A robot arm's forearm is a narrow box that unbolts from the elbow's carrier. This piece is the box's end plate, where the two meet. Heights are measured from the elbow's axis, square to the forearm.

The carrier offers a flat steel face 66 wide, from -46 to +70 and 12 thick. Three M12 × 25 screws pass through it on the centre line at -28, +34 and +56. Their heads are on the carrier's side, since the box is closed to a spanner.

The forearm's side plates are 8 thick with inner faces 49 apart. Here they run from about -100 to +74.

Worst load: the suction head, pressed on the floor, pushes up with 1,100 N half a metre ahead, a moment of 550 N m that tends to open the joint at the bottom. Outdoor use, 20 a year.

With the joint pivoting on its top edge, the lowest screw works hardest: 550 N m shared by levers of 98, 36 and 14 mm puts 4.9 kN on it. The plate spans 49 mm between the sides, so that pull bends it by 4.9 × 49 / 4 = 60 N m. At 12 mm thick, a strip about 50 wide, less the screw's own hole, sees some 66 MPa.

Twelve millimetres also gives the M12 screws a full diameter of thread. They pass 12 mm of carrier and reach 13 into the forearm, so they just show through.

The piece is laser-cut from S355, 49 wide to fit between the sides, and welded to them. It stands from +70 down to -86, which is 40 past the carrier's lower edge. That lengthens the welds at the end where the joint tries to open. The threads are tapped on a jig before it is welded in.

The model, in OpenSCAD:

```openscad
// Forearm back.

$fn = 96;

FACE_T = 12;
FACE_TOP = 70;
FOREARM_SCREWS = [[0, -28], [0, 34], [0, 56]];
FOREARM_Y = 24.5;
FOREARM_BOTTOM = -86;
SCREW_HOLE_D = 12;

// Round holes in the sketch at hand.
module holes(places, diameter) {
    for (place = places)
        translate(place)
            circle(d = diameter);
}

linear_extrude(height = FACE_T, center = true)
    difference() {
        translate([-FOREARM_Y, FOREARM_BOTTOM])
            square([2 * FOREARM_Y, FACE_TOP - FOREARM_BOTTOM]);
        holes(FOREARM_SCREWS, SCREW_HOLE_D);
    }
```
